Needed: 400 a year of a contact through which a mobile robot takes charge from its dock. Each robot has a pair.

- It stands on an upright insulating face, over a 5.5 mm hole. An M5 screw comes through that hole and stands 8 mm out of the face; it also carries the current from the cable.
- A sprung pin of the dock presses on its front with up to 20 N. The front must lie 18 mm from the insulating face.
- The robot may park up to 8 mm off to either side, and the pin's tip must still land on flat metal.
- The other contact's axis is 50 mm away.
- It looks out through a window 30 mm high in a steel band, centred on its axis. Keep at least 4 mm from the steel.
- Current 10 A at 25.6 V.
- Air with traces of hydrogen peroxide; daily wiping.

The parking error sets the diameter. At 20 mm, less a 0.5 mm chamfer, the flat front has a radius of 9.5 mm, so a pin 8 mm off centre still lands on it. The same 20 mm leaves 5 mm to the steel above and below, and 30 mm to the other contact.

I turn it from free-cutting brass, which conducts well and threads cleanly. The length is 18 mm, as the dock needs. The back has a blind M5 thread 10 mm deep, so the 8 mm of screw doesn't reach its end and the contact is drawn tight on the insulator. Both rims are chamfered, so that neither pin nor cloth catches. Bare brass would tarnish in peroxide and raise the contact's resistance; 8 µm of nickel covers it.

The model, in build123d:

```python
"""Charging contact, drawn standing on its back: z = 0 lies on the insulating face, and the front looks to +Z."""

from build123d import *

CONTACT_D = 20
CONTACT_L = 18
CONTACT_THREAD = 10
PITCH = {3: 0.5, 4: 0.7, 5: 0.8, 6: 1, 8: 1.25, 12: 1.5}  # ISO 261; coarse, but for M12, which is fine
UP, DOWN = (Align.CENTER, Align.CENTER, Align.MIN), (Align.CENTER, Align.CENTER, Align.MAX)
FLIP = Rot(180, 0, 0)
CUT = Mode.SUBTRACT


def rod(diameter, low, high, at=((0, 0),), mode=Mode.ADD, plane=Plane.XY):
    with Locations(*[plane.location * Pos(x, y, low) for x, y in at]):
        Cylinder(diameter / 2, high - low, align=UP, mode=mode)


def holes(diameter, places, depth=None):
    """Holes down from each place: through all, or to a depth."""
    with Locations(*places):
        Cylinder(diameter / 2, depth, align=DOWN, mode=CUT) if depth else Hole(diameter / 2)


def tapped(size, places, depth):
    """Blind threads, with the tap drill running on."""
    holes(size, places, depth)
    holes(round(size - PITCH[size], 1), places, depth + 3 * PITCH[size])


with BuildPart() as contact:
    rod(CONTACT_D, 0, CONTACT_L)
    chamfer(contact.edges().filter_by(GeomType.CIRCLE), 0.5)
    tapped(5, [FLIP], CONTACT_THREAD)

result = contact.part
```
